One piece is to carry both cameras of a quadcopter and tilt on a hinge. Origin on the hinge axis (x, crosswise), y back, z up, mm, head upright.

- Hinge: a fixed nylon barrel, 16.6 wide, radius 5.5, ribs 0.5 high on its ends; M3 bolt with 9 mm washers. A neck, 16 wide, top at z 5, runs back from it and must stop the head at 40° up. A scoop across its top, radius 15 and 1.4 deep at y 23.5, clears the action camera's rear edge there.
- Action camera, 118 g: 62 x 45 x 24.6, corners radius 6, front centre at (-20.4, -8.6, 40.3). From that centre: lens cover 32 x 30 at (15, 7.5), display 17.5 square at (-14, 4.7), keys on top at x -16 and on the -x side. In and out from behind by hand; it should survive 100 g.
- Piloting camera, 12 g: 28 wide, M2 side screws on the line y 12.5, z 40.3, centred at x 29.8. View from 22° down to 36° up. Its 2.5 lead leaves near the hinge.
- Propellers sweep beyond x ±63.8; keep 8 clear.

Flight load 12 N; a hand may shove it with 100 N. 200 a year; no rubbery filament printing.

A soft head can grip a camera without a strap when dry, and bend under a shove, so it is TPU of 95 Shore A. The shop can't print that, so it is moulded, in a two-part mould with 0.5° of draft. The cross holes are drilled afterwards, which saves slides.

The cage has 2.5 mm walls. Pads on roof, floor and outer wall press 0.8 mm into the camera's space. Two lips, 24 mm wide and 2.1 mm higher than the pads, close behind it, and thumbs spread them. At 100 g the camera pulls 116 N; the lips hold an estimated 150 N dry but only 70 N wet, which falls short by 46 N. Lips wide enough to make that up would reach the cage's stiff corners, where thumbs can't spread them. So a 2 mm braided polyester cord comes with each head, and before any flight that may turn wet it must be tied with a double bow round cage and camera at x -23, over both lips and between the display and the lens cover. If the lips give, it stops the camera about 7 mm further back; each of its two runs then carries 116 / 2 = 58 N, and such cord breaks above 300 N. The bow goes behind the camera, out of both views, and its loops and ends are kept to 30 mm: from x -23 they reach x -53 at most, 10.8 mm short of the propellers. The model still lacks this cord. Thin dishes with studs let the keys be pressed through the wall.

The pod leaves 28.4 mm for the piloting camera, with an 18.5 mm slot for its view and a keyhole in the floor for its lead.

Two lugs, 3.6 mm thick and 17.0 mm apart, straddle the barrel. The roof between them slopes by 40°, so it lands flat on the neck at full tilt.

CAD program (build123d, mm):

```python
"""Camera head. The moulding with its cross holes: the bore of the hinge, and the pivot of the piloting camera."""

import math
from build123d import *

DRAFT = 0.5
LEAD_IN = 0.4
ARM_T = 10
TILT_MAX = 40
BARREL_W = 16.6
HINGE_BORE = 3.4
FORK_FIT = 0.2
FORK_W = BARREL_W + 2 * FORK_FIT
LUG_T, LUG_R, LUG_FRONT, LUG_BACK, LUG_FLARE_R, LUG_MOUTH = 3.6, 6, -8.5, 12, 3, 6
LUG_X = FORK_W / 2 + LUG_T
BRIDGE_RIB, BRIDGE_R = 3.6, 1
CAMERA_W = 62
CAMERA_H = 45
CAMERA_D = 24.6
CAMERA_R = 6
COVER_W = 32
COVER_H = 30
LENS_X, LENS_Z = (CAMERA_W - COVER_W) / 2, (CAMERA_H - COVER_H) / 2
DISPLAY_Z = 4.7
SHUTTER_X = -16
CAMERA_FIT = 0.1
CAGE_X, CAGE_Z, CAGE_FRONT, CAGE_BACK = -20.4, 40.3, -11, 18
CAGE_WALL, CAGE_FACE_T, CAGE_R, CAGE_EDGE, CAGE_BACK_EDGE = 2.5, 2.4, 5.5, 1.8, 1
CAMERA_Y = CAGE_FRONT + CAGE_FACE_T
CAMERA_BACK = CAMERA_Y + CAMERA_D
POCKET_FLARE = (CAGE_BACK - CAMERA_Y) * math.tan(math.radians(DRAFT))
MOUTH_FIT = CAMERA_FIT + POCKET_FLARE
POCKET_W, POCKET_H = CAMERA_W + 2 * MOUTH_FIT, CAMERA_H + 2 * MOUTH_FIT
CAGE_W, CAGE_H = POCKET_W + 2 * CAGE_WALL, POCKET_H + 2 * CAGE_WALL
CAGE_BOTTOM = CAGE_Z - CAGE_H / 2
SIGHT_W, SIGHT_H, SIGHT_R, SIGHT_X, SIGHT_EDGE = 22.6, 21, 2, -15.6, 0.6
KEY_DISH_D, KEY_STUD_D, KEY_DISH_DEPTH, KEY_DISH_SLOPE = 14, 4, 1.8, 1.2  # the keys are pressed through thin places of the wall
GRIP_W, GRIP_L, GRIP_RAMP, GRIP = 24, 2.5, 2.6, 0.8
LIP_H, LIP_PRESS, LIP_LAND, LIP_RAMP = 2.9, 0.3, 0.5, 25  # too weak when wet: a 2 mm cord is then tied over both lips at x -23
ROOF_LIP_X, FLOOR_LIP_X = -17, -26  # over the front edge of the frame's top plate, where the head lands in a crash, and clear of the fork
POD_X, POD_ROOM, POD_WALL, POD_R, POD_Y, POD_EDGE = 29.8, 28.4, 2.4, 25, 12.5, 1
POD_INNER_WALL = 3.2
POD_SLOT_W, POD_SLOT_ANGLES = 18.5, (-22, 36)
M2_CLEAR, M2_HEAD_D, M2_HEAD_H = 2.6, 4.4, 2.2
CLIP_D, CLIP_MOUTH, CLIP_X, CLIP_Y = 2.6, 1.8, 19, 14.5  # keyhole that grips the video lead
ON_FLOOR = (Align.CENTER, Align.CENTER, Align.MIN)
HANGING = (Align.CENTER, Align.CENTER, Align.MAX)


def polar(radius, angle):
    return Vector(radius, 0).rotate(Axis.Z, angle)


def leaned(y, z, angle):
    """A point of the head's side view, with the head tilted up by that angle."""
    return Vector(y, z).rotate(Axis.Z, -angle)


def front_plane(y, x=0, z=0):
    """Seen from the nose: sketches use x and z, and are extruded forward."""
    return Plane(origin=(x, y, z), x_dir=(1, 0, 0), z_dir=(0, -1, 0))


KEYS = [Plane((SHUTTER_X, CAMERA_D / 2, CAMERA_H / 2), z_dir=(0, 0, 1)), Plane((-CAMERA_W / 2, CAMERA_D / 2, 0), z_dir=(-1, 0, 0))]


def pod_sketch(radius, back):
    """Side view of the pod: a half circle toward the nose, run straight back."""
    with BuildSketch(mode=Mode.PRIVATE) as pod:
        with BuildLine():
            nose = CenterArc((POD_Y, CAGE_Z), radius, 90, 180)
            Polyline(nose @ 1, (back, CAGE_Z - radius), (back, CAGE_Z + radius), nose @ 0)
        make_face()
    return pod.sketch


def lug_sketch():
    """Side view of the hinge lugs: two tangents from the eye up into the cage."""

    def touch(point, way):
        return polar(LUG_R, math.degrees(math.atan2(point.Y, point.X) + way * math.acos(LUG_R / point.length)))

    front, back, rise = Vector(LUG_FRONT, CAGE_BOTTOM), Vector(LUG_BACK, CAGE_BOTTOM), Vector(0, CAGE_R)
    with BuildSketch(mode=Mode.PRIVATE) as lug:
        with BuildLine():
            Polyline(touch(back, -1), back, back + rise, front + rise, front, touch(front, 1))
            ThreePointArc(touch(front, 1), (0, -LUG_R), touch(back, -1))
        make_face()
    return lug.sketch


def grip_sketch(face, grip, lip=False):
    """Section of a pad in the cage, along y and out from the camera's middle. face: where the camera's side lies; grip: how far the pad presses into it."""
    start, catch, wall = CAMERA_BACK - GRIP_L, CAMERA_BACK - LIP_PRESS, face + MOUTH_FIT + LEAD_IN
    points = [(start - GRIP_RAMP, wall), (start, face - grip), (catch, face - grip)]
    if lip:
        end = catch + LIP_LAND + (LIP_H + LEAD_IN) / math.tan(math.radians(LIP_RAMP))
        outside, rim = face + MOUTH_FIT + CAGE_WALL - CAGE_BACK_EDGE / 2, CAGE_BACK - CAGE_BACK_EDGE
        points += [(catch, face - LIP_H), (catch + LIP_LAND, face - LIP_H), (end, face + LEAD_IN), (end, outside - LEAD_IN), (rim, outside)]
    else:
        points += [(CAGE_BACK, wall)]
    with BuildSketch(mode=Mode.PRIVATE) as section:
        Polygon(*points, align=None)
    return section.sketch


def head_moulding():
    """Cage, pod and hinge lugs in one soft piece, drawn upright. In a crash it bends back onto the frame's top plate, whose front edge is 57.5 behind the hinge."""
    face, back = front_plane(CAGE_FRONT, CAGE_X, CAGE_Z), front_plane(CAGE_BACK, CAGE_X, CAGE_Z)
    depth, pod_start = CAGE_BACK - CAGE_FRONT, POD_X - POD_ROOM / 2
    with BuildPart() as head:
        # cage
        with BuildSketch(back):
            RectangleRounded(CAGE_W, CAGE_H, CAGE_R)
        extrude(amount=depth, taper=DRAFT)
        fillet(head.faces().sort_by(Axis.Y)[0].edges(), CAGE_EDGE)
        fillet(head.faces().sort_by(Axis.Y)[-1].edges(), CAGE_BACK_EDGE)

        # pod, open at the back, with a slot for the lens
        with BuildPart() as pod:
            with BuildSketch(Plane.YZ.offset(pod_start - POD_INNER_WALL)):
                add(pod_sketch(POD_R, CAGE_BACK))
            extrude(amount=POD_INNER_WALL + POD_ROOM + POD_WALL)
            pivot = front_plane(POD_Y)
            draft(pod.faces().filter_by(Axis.X).sort_by(Axis.X)[-1], pivot, DRAFT)
            fillet(pod.edges(), POD_EDGE)
            with BuildPart(mode=Mode.SUBTRACT) as room:
                with BuildSketch(Plane.YZ.offset(pod_start)):
                    add(pod_sketch(POD_R - POD_WALL, CAGE_BACK + POD_WALL))
                extrude(amount=POD_ROOM)
                draft(room.faces().filter_by(Axis.X), pivot, DRAFT)
            low, high = POD_SLOT_ANGLES
            rays = [Plane((POD_X, POD_Y, CAGE_Z), x_dir=(1, 0, 0), z_dir=Vector(0, -1, 0).rotate(Axis.X, -angle)) for angle in (low, high)]
            with BuildSketch(*rays):
                Circle(POD_SLOT_W / 2)
            extrude(amount=POD_R + POD_WALL, mode=Mode.SUBTRACT)
            with BuildSketch(Plane.YZ.offset(POD_X)):
                with Locations((POD_Y, CAGE_Z)):
                    Polygon((0, 0), polar(2 * POD_R, 180 - high), polar(2 * POD_R, 180 - low), align=None)
            extrude(amount=POD_SLOT_W / 2, both=True, mode=Mode.SUBTRACT)

        # lugs, flared into the cage's underside
        with BuildPart() as lugs:
            with BuildSketch(Plane.YZ):
                add(lug_sketch())
            extrude(amount=LUG_X + LUG_FLARE_R, both=True)
            with BuildSketch(Plane.XZ) as front:
                Rectangle(2 * LUG_X, CAGE_H)
                with Locations((0, CAGE_BOTTOM + POCKET_FLARE)):
                    Rectangle(CAGE_W / 2, CAGE_R, align=(Align.MAX, Align.MIN))
                fillet(front.vertices().sort_by_distance((-LUG_X, CAGE_BOTTOM))[0], LUG_FLARE_R)
            extrude(amount=depth, both=True, mode=Mode.INTERSECT)

        # pocket and windows
        with BuildSketch(back):
            RectangleRounded(POCKET_W, POCKET_H, CAMERA_R + MOUTH_FIT)
        extrude(amount=depth - CAGE_FACE_T, taper=DRAFT, mode=Mode.SUBTRACT)
        chamfer(head.edges(Select.LAST).group_by(Axis.Y)[-1], LEAD_IN)
        with BuildSketch(face):
            with Locations((SIGHT_X, DISPLAY_Z)):
                RectangleRounded(SIGHT_W, SIGHT_H, SIGHT_R)
        extrude(amount=-CAGE_FACE_T, mode=Mode.SUBTRACT)
        fillet(head.edges(Select.LAST).group_by(Axis.Y)[0], SIGHT_EDGE)
        with BuildSketch(face):
            with Locations((LENS_X, LENS_Z)):
                RectangleRounded(COVER_W + 2 * CAMERA_FIT, COVER_H + 2 * CAMERA_FIT, CAMERA_R + CAMERA_FIT)
        extrude(amount=-CAGE_FACE_T, mode=Mode.SUBTRACT)

        # a dish with a stud over each key
        with Locations((CAGE_X, CAMERA_Y, CAGE_Z)), Locations(*KEYS):
            Cone(KEY_DISH_D / 2, KEY_DISH_D / 2 - KEY_DISH_SLOPE, KEY_DISH_DEPTH, align=ON_FLOOR, mode=Mode.SUBTRACT)
            Cone(KEY_STUD_D / 2, KEY_STUD_D / 2 + KEY_DISH_SLOPE, KEY_DISH_DEPTH, align=ON_FLOOR)

        # pads and lips; the pad on the stiff wall beside the pod is the seat that the opposite one presses the camera against
        for way, x in ((1, ROOF_LIP_X), (-1, FLOOR_LIP_X)):
            with BuildSketch(Plane((x, 0, CAGE_Z), x_dir=(0, 1, 0), z_dir=(way, 0, 0))):
                add(grip_sketch(CAMERA_H / 2, GRIP, lip=True))
            extrude(amount=GRIP_W / 2, both=True)
        for way, grip in ((1, GRIP), (-1, 0)):
            with BuildSketch(Plane((CAGE_X, 0, CAGE_Z), x_dir=(0, 1, 0), z_dir=(0, 0, way))):
                add(grip_sketch(CAMERA_W / 2, grip))
            extrude(amount=GRIP_W / 2, both=True)

        # fork: at full tilt its sloping roof lands on the base's neck, and the cage's rear edge passes either side
        with BuildSketch(Plane.YZ):
            with Locations((0, LUG_MOUTH)):
                Rectangle(depth, depth, align=(Align.CENTER, Align.MAX))
            with Locations(leaned(0, ARM_T / 2, -TILT_MAX)):
                Rectangle(depth, depth, rotation=TILT_MAX, align=(Align.MIN, Align.MAX))
            with Locations((LUG_BACK, 0)):
                Rectangle(depth, CAGE_Z / 2, align=Align.MIN)
        extrude(amount=FORK_W / 2, both=True, mode=Mode.SUBTRACT)
        with BuildSketch(Plane.XZ):
            with Locations((0, -LUG_R)):
                Trapezoid(FORK_W + 4 * LEAD_IN, 4 * LEAD_IN, 60, align=(Align.CENTER, Align.MIN))
        extrude(amount=LUG_R, both=True, mode=Mode.SUBTRACT)

        # the bridge over the fork is cored out either side of a rib
        with BuildSketch(front_plane(LUG_FRONT + BRIDGE_RIB, z=CAGE_BOTTOM)):
            with GridLocations((FORK_W + BRIDGE_RIB) / 2, 0, 2, 1):
                RectangleRounded((FORK_W - BRIDGE_RIB) / 2 - 2 * LEAD_IN, CAGE_BOTTOM - LUG_MOUTH - CAGE_WALL, BRIDGE_R, align=(Align.CENTER, Align.MAX))
        extrude(amount=-depth, mode=Mode.SUBTRACT)

        # the piloting camera's inner screw is driven inside the empty cage, and its head sinks into a groove
        with BuildSketch(Plane.YZ.offset(CAGE_X)):
            SlotCenterPoint((CAGE_BACK, CAGE_Z), (POD_Y, CAGE_Z), M2_HEAD_D)
        extrude(amount=CAMERA_W / 2 + M2_HEAD_H, mode=Mode.SUBTRACT)

        # the video lead leaves by a keyhole in the pod's floor, close to the hinge, and is held to the neck by a cable tie
        with BuildSketch(Plane.XY.offset(CAGE_Z)):
            with Locations((CLIP_X, CLIP_Y)):
                Circle(CLIP_D / 2)
                Rectangle(CLIP_MOUTH, depth, align=(Align.CENTER, Align.MIN))
        extrude(amount=-CAGE_H / 2, mode=Mode.SUBTRACT)
    return head.part


with BuildPart() as head:
    add(head_moulding())
    with Locations(Plane.YZ):
        Hole(HINGE_BORE / 2)
    with Locations(Plane((CAGE_X, POD_Y, CAGE_Z), z_dir=(-1, 0, 0))):
        Cylinder(M2_CLEAR / 2, CAGE_W + POD_ROOM, align=HANGING, mode=Mode.SUBTRACT)

result = head.part
```
